- The fixed friction plate at the front of a motor's holding brake.
- Datum: the friction face and the shaft axis.
- A lined disc, 66 to 86 mm across, presses on it with 430 N and passes 5.7 N m into it.
- It sits on three posts, 7 mm across, on a 95 mm circle at 55°, 175° and 295°. An M4 countersunk screw (head 9 mm across) goes through it into each post.
- A splined hub, 55 mm across, turns through its middle.
- Insulated motor leads lie 5.5 mm in front of the friction face; leave them 1.5 mm.
- It must be flat, because it sets how evenly the linings bear.
- Supply: 6,000 a year, for dry running up to about 130 °C.

The leads leave 4 mm for everything, screw heads included. The plate is therefore 3.8 mm thick, with countersinks that bring the heads flush. Each sinks 2.2 mm and leaves 1.6 mm of straight hole under the cone.

Strength isn't the issue. The linings press on a mean radius of 38 mm and the posts hold the ring at three points, so it bends most midway between them. The third of the ring round each post takes 143 N, centred 31.4 mm from the axis, which is 16.1 mm inside the post. Its two ends carry 143 x 16.1 / (2 sin 60°) = 1,330 N mm each, or 23 MPa in the full section, 24.5 x 3.8 mm. Even through a countersink, with 15.5 mm of width left, that moment would give only 36 MPa. Mild steel S235 is ample, and a good face for the lining.

The ring runs from 57 mm, which clears the hub by 1 mm, to 106 mm, which covers the posts' full width. It is pierced and blanked from 4 mm strip. The screw holes are drilled and countersunk in a jig.

Grinding both faces comes last. It takes off the die's curl and any burr from drilling, so posts and linings meet one flat face.

CAD program (OpenSCAD, mm):

```openscad
// Brake plate. Z is the shaft axis; the countersunk face lies on z = 0 and the friction face on z = 3.8.

$fn = 96;

CLEARANCE_M4 = 4.5;
BRAKE_D = 106;
BRAKE_BORE = 57;
BRAKE_CIRCLE = 95;
SPACER_ANGLE = 55;
PLATE_T = 3.8;
SUNK_HEAD_D = 8.96;
eps = 0.01;

// Evenly spaced places on a pitch circle.
module circle_of(diameter, count, start = 0) {
    for (k = [0 : count - 1])
        rotate([0, 0, start + 360 * k / count])
            translate([diameter / 2, 0, 0])
                children();
}

// Through hole with a 90 degree countersink that opens on z = 0.
module countersunk_hole(d, head_d, t) {
    sink = (head_d - d) / 2;
    rotate_extrude()
        polygon([
            [0, -eps],
            [head_d / 2 + eps, -eps],
            [d / 2, sink],
            [d / 2, t + eps],
            [0, t + eps]
        ]);
}

difference() {
    linear_extrude(height = PLATE_T)
        difference() {
            circle(d = BRAKE_D, $fn = 192);
            circle(d = BRAKE_BORE, $fn = 192);
        }
    circle_of(BRAKE_CIRCLE, 3, SPACER_ANGLE)
        countersunk_hole(CLEARANCE_M4, SUNK_HEAD_D, PLATE_T);
}
```
